- Oil cylinder and upper eye of a miniature shock absorber; four per crawler, 800 a year.
- Datum: centre of the upper eye; z runs along the shock.
- Eye: turns on a 2.95 mm ball, 5.2 mm wide, on a crosswise screw. Rubber rings, 4 mm across, start 1.2 mm to each side of the ball's middle.
- Piston: 3.44 mm in diameter. Its ends travel between z = 4.2 and 19.3.
- A gland with an M5 x 0.5 internal thread screws 2.8 mm over the outer end, which lies at z = 19.3.
- Spring: 6.3 mm inside. It bears on an M6 x 0.5 collar, 1.7 mm long, set at z = 8.2 and adjustable toward the outer end. A rubber ring of 5 mm bore and 1 mm cord locks the collar from behind.
- Load: 4.2 N along the shock at its end stop; inside, silicone oil to two thirds and air for the rod to displace; grit outside.

Nearly everything here is round and shares one axis, so the body is turned from 6061 bar: bored and threaded, then domed. The eye is milled last from both sides. Grey anodising hardens the surface.

The 3.5 mm bore gives the piston 0.03 mm all round and ends at z = 3.3, so 0.9 mm of room, where the air gathers, remains when the shock is closed. The floor of the bore is 1.8 mm thick over the eye's 3 mm hole and 0.6 mm at its thinnest, beside the flats.

The M6 thread runs from 8.5 to 15 mm and slides inside the spring. Behind it a 5.1 mm groove holds the locking ring. The end steps down to M5 for the gland; with about 0.4 mm between thread root and bore, this is the thinnest wall.

The head is 6.2 mm across with flats 2.8 mm apart. Recesses of 4.4 mm take the rubber rings and thin the eye to 1.5 mm, so it can swing on its ball.

The part in OpenSCAD (millimetres):

```openscad
// Shock body.

$fn = 96;
eps = 0.01;

SIDES = [1, -1];
M5_FINE = [5, 0.5];
M6_FINE = [6, 0.5];
LINK_T = 1.5;
EYE_BORE = 3;
SHOCK_EYE_D = 6.2;
SHOCK_EYE_W = 2.8;
SHOCK_EYE_RECESS_D = 4.4;
SHOCK_FLAT_TO = 2.7;
SHOCK_HEAD_TO = 7.4;
SHOCK_THREAD_FROM = 8.5;
SHOCK_THREAD_TO = 15;
SHOCK_END = 19.3;
SHOCK_RELIEF_D = 5.1;
THREAD_CHAMFER = 0.3;
SHOCK_BORE = 3.5;
SHOCK_FLOOR = 3.3;
SEAT_D = 7.6;

r = SHOCK_EYE_D / 2;
thread = M6_FINE[0] / 2;
neck = M5_FINE[0] / 2;

// Flats and the bore for a ball, across y at z = 0, with a recess for each of its O-rings.
module shock_eye(width, reach) {
    for (s = SIDES) {
        translate([0, s * (width + SEAT_D) / 2, reach - SEAT_D / 2])
            cube(SEAT_D, center = true);
        translate([0, s * LINK_T / 2, 0])
            rotate([-90 * s, 0, 0])
                cylinder(d = SHOCK_EYE_RECESS_D, h = width);
    }
    rotate([90, 0, 0])
        cylinder(d = EYE_BORE, h = 2 * width, center = true);
}

module body() {
    round_end = [for (a = [-90 : 360 / $fn : 0]) [r * cos(a), r * sin(a)]];
    head = [
        [r, SHOCK_HEAD_TO],
        [SHOCK_RELIEF_D / 2, SHOCK_HEAD_TO],
        [SHOCK_RELIEF_D / 2, SHOCK_THREAD_FROM]
    ];
    shank = [
        [thread, SHOCK_THREAD_FROM],
        [thread, SHOCK_THREAD_TO - THREAD_CHAMFER],
        [thread - THREAD_CHAMFER, SHOCK_THREAD_TO],
        [neck, SHOCK_THREAD_TO],
        [neck, SHOCK_END - THREAD_CHAMFER],
        [neck - THREAD_CHAMFER, SHOCK_END],
        [0, SHOCK_END]
    ];
    rotate_extrude()
        polygon(concat(round_end, head, shank));
}

difference() {
    body();
    shock_eye(SHOCK_EYE_W, SHOCK_FLAT_TO);
    translate([0, 0, SHOCK_FLOOR])
        cylinder(d = SHOCK_BORE, h = SHOCK_END - SHOCK_FLOOR + eps);
}
```
